A small quadcopter carries its camera in an enclosure under the nose. Datum: the craft's centre on the body's seam; z up, nose toward -y, mm.

- The body's underside is at z -3.4 ahead of y -18.7, and at z -12.05 behind. It takes 1.4 screws at (±10.3, -22.2) and, on the lower level, at (±12.6, 4.5).
- A battery latch, 10 wide, bends 1.1 down into the enclosure's tail end at y 11.
- The ground is at z -20.
- Lens holder: 6 x 6, 3 deep, back face at y -22.1, axis at z -6.6, looking ahead.
- Board: y -20.5 to 9.4, 17.3 wide, but narrowing ahead of y -11 to 15 at its nose end, underside at z -14.35 with parts 2 deep; screw holes at (-5.6, -18.7) and (6.6, 7.6); lamps shining down at (±2.2, 7.8).
- A microSD card enters from +x at y -1.5, pushed by a fingertip.
- The contents weigh 2.5 g and land at 100 times their weight.
- Yearly need: 60,000.

An open tub suits this job, with a rim that steps down to follow the body's underside. I mould it in ABS with a 1 mm wall and 1 degree of draft. The floor's underside lies at z -17.8, so it clears the ground by 2.2 mm and leaves about 0.45 mm under the board's parts.

The lens window is open to the rim, and the card's notch is open to the floor. Both then form between the two mould halves without a slide. The notch also gives the fingertip its room.

Six slim ribs grip the lens holder by 0.04 mm each and aim it; glue can then keep it there. The board lies on two screw posts and two plain rests, which share most of the landing load of 2.5 g x 100, about 2.5 N.

Four lugs, 1 mm thick with 1.6 mm holes, meet the body's screws. A notch 1.8 mm deep in the tail rim clears the latch, and two 1.2 mm holes show the lamps.

CAD program (CadQuery, mm):

```python
"""Camera housing."""

import math
import cadquery as cq

WALL = 1.0
DRAFT = 1.0
SHUT_OFF = 3  # the lean of a window's edges, along which the halves of the mould shut on each other
PLAY = 0.2  # between a moulding and what lies loose in it
PILOT_D = 1.1
CLEAR_D = 1.6
BOSS_D = 3
CELL_Z = -10.9
BAY_WALL = 1.15
BAY_FRONT = -17.5
BAY_BOTTOM = CELL_Z - BAY_WALL
LATCH_W = 10
HOUSING_FACE, HOUSING_TOP, HOUSING_BOTTOM, FACE_W, FACE_R = -27, -3.4, -17.8, 16.4, 3.6
HOUSING_W, HOUSING_WAIST, HOUSING_END, END_R, HOUSING_R = 20, -12, 11, 2.5, 2.2
CHIN_Z, CHIN_Y, CHIN_W, JAW_ANGLE = -11, -21.8, 10, 28
WINDOW_W, WINDOW_H = 7, 5.8  # the width at half its height
LUG_D, LUG_T = 3.6, 1
FACE_LUG_X, FACE_LUG_Y = 10.3, -22.2
BAY_LUG_X, BAY_LUG_Y = 12.6, 4.5
LENS_Z = -6.6
LENS_Y = -26.4
BEZEL_L = 1.3
HOLDER_W = 6
HOLDER_L = 3
CRADLE_T = 1.7
CRADLE_H = 5
NEST_RIB_D, NEST_GRIP = 0.6, 0.04  # six crush ribs aim the lens's holder, and glue keeps it
CARD_Y, CARD_NOTCH_X = -1.5, 7.8  # the card goes in from the side, where wall and floor are cut back for a fingertip
LATCH_ROOM = 1.8  # a notch in the rim under the latch
BOARD_T = 0.8
REST_D = 1.6
CAMERA_Z = -14.35
CAMERA_TOP = CAMERA_Z + BOARD_T
CAMERA_POSTS, CAMERA_RESTS = [(-5.6, -18.7), (6.6, 7.6)], [(-6.6, 7.6), (6.7, -18)]
STATUS_X, STATUS_Y, STATUS_HOLE_D = 2.2, 7.8, 1.2  # lamps for ready and recording
CARD_W = 11
tan = lambda degrees: math.tan(math.radians(degrees))
pair = lambda x, y, z=0: [(-x, y, z), (x, y, z)]
four = lambda x, y, z=0: pair(x, y, z) + pair(x, -y, z)


def placed(tool, points):
    """The tool, once at each of the points."""
    return cq.Workplane("XY").pushPoints(points).eachpoint(lambda loc: tool.val().moved(loc))


def turned(outline):
    return cq.Workplane("XZ").polyline(outline).close().revolve(360, (0, 0, 0), (0, 1, 0))


def pin(d, start, end, draft=DRAFT):
    """A round boss or core pin along z: d across at start, and widening by its draft toward end."""
    return turned([(0, start), (d / 2, start), (d / 2 + tan(draft) * abs(end - start), end), (0, end)])


def pilot(mouth, floor):
    """The cored hole for a screw, with its lead-in, between two heights."""
    r, way = PILOT_D / 2, math.copysign(1, floor - mouth)
    return turned([(0, mouth - 0.3 * way), (r + 0.2, mouth - 0.3 * way), (r + 0.2, mouth), (r + 0.02, mouth + 0.25 * way), (r - 0.02, floor), (0, floor)])


def pad(width, length, start, end, radius=0.0, draft=DRAFT):
    """A rectangular pad or core along z: width by length at start, and widening by its draft toward end."""
    sections = []
    for z, wider in ((start, 0), (end, tan(draft) * abs(end - start))):
        section = cq.Sketch().rect(width + 2 * wider, length + 2 * wider)
        if radius:
            section = section.vertices().fillet(radius + wider).reset()
        sections.append(section.moved(cq.Location(cq.Vector(0, 0, z))))
    return cq.Workplane("XY").placeSketch(*sections).loft(ruled=True)


def housing_plan(inset=0.0):
    """The camera housing seen from above, at its rim."""
    face, waist = FACE_W / 2 - inset, HOUSING_W / 2 - inset
    side = [(face, HOUSING_FACE + inset), (waist, HOUSING_WAIST), (waist, HOUSING_END - inset)]
    return (
        cq.Sketch()
        .polygon([*side, *[(-x, y) for x, y in side[::-1]], side[0]])
        .vertices(">>Y[1]")
        .fillet(30 - inset)
        .reset()
        .vertices("<Y")
        .fillet(FACE_R - inset)
        .reset()
        .vertices(">Y")
        .fillet(END_R - inset)
        .reset()
    )


def housing_body(inset, top):
    """A drafted tub with a chin that slopes down and falls away to each side, and a rounded bottom."""
    plan, bottom = housing_plan(inset), HOUSING_BOTTOM + inset
    body = cq.Workplane("XY", origin=(0, 0, top)).placeSketch(plan).extrude(bottom - top, taper=DRAFT)
    down = cq.Vector(0, CHIN_Y - HOUSING_FACE, HOUSING_BOTTOM - CHIN_Z)
    chin = cq.Vector(0, CHIN_Z - HOUSING_BOTTOM, CHIN_Y - HOUSING_FACE).normalized()
    for side in (0, -1, 1):  # the chin, then the jaws
        slope = cq.Plane(
            origin=(side * CHIN_W / 2, HOUSING_FACE, CHIN_Z),
            xDir=down,
            normal=chin - cq.Vector(side * tan(JAW_ANGLE), 0, 0),
        )
        body = body.cut(cq.Workplane(slope).workplane(offset=inset).rect(80, 80).extrude(-40))
    return body.faces().filter(lambda face: face.normalAt().z < -0.3).edges().fillet(HOUSING_R - inset - 0.4)


def housing_parting():
    """All that lies over the housing's stepped rim, which follows the seat and the battery bay."""
    step, far = BAY_FRONT - BAY_WALL - 0.1, 60
    return (
        cq.Workplane("YZ")
        .polyline([(-far, HOUSING_TOP), (step - tan(3) * (HOUSING_TOP - BAY_BOTTOM), HOUSING_TOP), (step, BAY_BOTTOM), (far, BAY_BOTTOM), (far, far), (-far, far)])
        .close()
        .extrude(far, both=True)
    )


def housing_outside():
    """The housing before it is hollowed, with its four lugs."""
    part = housing_body(0, HOUSING_TOP + 1).cut(housing_parting())
    for x, y, z in ((FACE_LUG_X, FACE_LUG_Y, HOUSING_TOP), (BAY_LUG_X, BAY_LUG_Y, BAY_BOTTOM)):
        part = part.union(cq.Workplane("XY", origin=(0, y, z)).slot2D(2 * x + LUG_D, LUG_D).extrude(-LUG_T, taper=DRAFT))
    return part


def housing_room():
    """The hollow of the housing, with its window, the notch under the latch and holes for lamps and screws, less the lens's cradle and the board's posts."""
    room, holder_y, floor = housing_body(WALL, HOUSING_TOP + 1), LENS_Y + BEZEL_L + HOLDER_L / 2, LENS_Z - HOLDER_W / 2
    window = pad(WINDOW_W - tan(SHUT_OFF) * WINDOW_H, 3, HOUSING_TOP - WINDOW_H, HOUSING_TOP + 0.5, draft=SHUT_OFF)
    latch_notch = pad(LATCH_W + 2 * PLAY, 3, BAY_BOTTOM - LATCH_ROOM, HOUSING_TOP, draft=3)
    cradle = pad(CRADLE_T, HOLDER_L + PLAY + 2 * 0.95, floor + CRADLE_H, HOUSING_BOTTOM, draft=0.6)
    nest, r = pad(HOLDER_W + PLAY, HOLDER_L + PLAY, floor, HOUSING_TOP, draft=0.6), NEST_RIB_D / 2
    rib = turned([(0, floor - 0.2), (r, floor - 0.2), (r, floor + CRADLE_H - 0.8), (0.1, floor + CRADLE_H - 0.1), (0, floor + CRADLE_H - 0.1)])
    ribs = placed(rib, pair(HOLDER_W / 2 + r - NEST_GRIP, 0) + four(HOLDER_W / 2 - 0.35, HOLDER_L / 2 + r - NEST_GRIP))
    post, rest, hole = pin(BOSS_D, CAMERA_Z, HOUSING_BOTTOM), pin(REST_D, CAMERA_Z, HOUSING_BOTTOM), pin(CLEAR_D, -LUG_T - 0.3, 0.5, 0)
    lamp_hole, post_pilot = pin(STATUS_HOLE_D, HOUSING_BOTTOM - 0.3, CAMERA_Z), pilot(CAMERA_Z, HOUSING_BOTTOM - 0.3)
    return (
        room.union(window.translate((0, HOUSING_FACE - 0.1, 0)))
        .cut(placed(cradle, pair((HOLDER_W + PLAY) / 2 + 0.1, holder_y)))
        .union(nest.translate((0, holder_y, 0)))
        .cut(ribs.translate((0, holder_y, 0)))
        .union(latch_notch.translate((0, HOUSING_END - 1, 0)))
        .union(placed(lamp_hole, pair(STATUS_X, STATUS_Y)))
        .cut(placed(rest, CAMERA_RESTS))
        .cut(placed(post, CAMERA_POSTS))
        .union(placed(post_pilot, CAMERA_POSTS))
        .union(placed(hole, pair(FACE_LUG_X, FACE_LUG_Y, HOUSING_TOP) + pair(BAY_LUG_X, BAY_LUG_Y, BAY_BOTTOM)))
    )


def card_notch():
    """Open to the side and downward, for the card and the fingertip that pushes it."""
    reach = 4
    notch = pad(reach, CARD_W + 1.2, CAMERA_TOP, HOUSING_BOTTOM - 1, 0.6, 3)
    return notch.translate((CARD_NOTCH_X + reach / 2, CARD_Y, 0))


def make_camera_housing():
    return housing_outside().cut(housing_room()).cut(card_notch())


result = make_camera_housing()
```
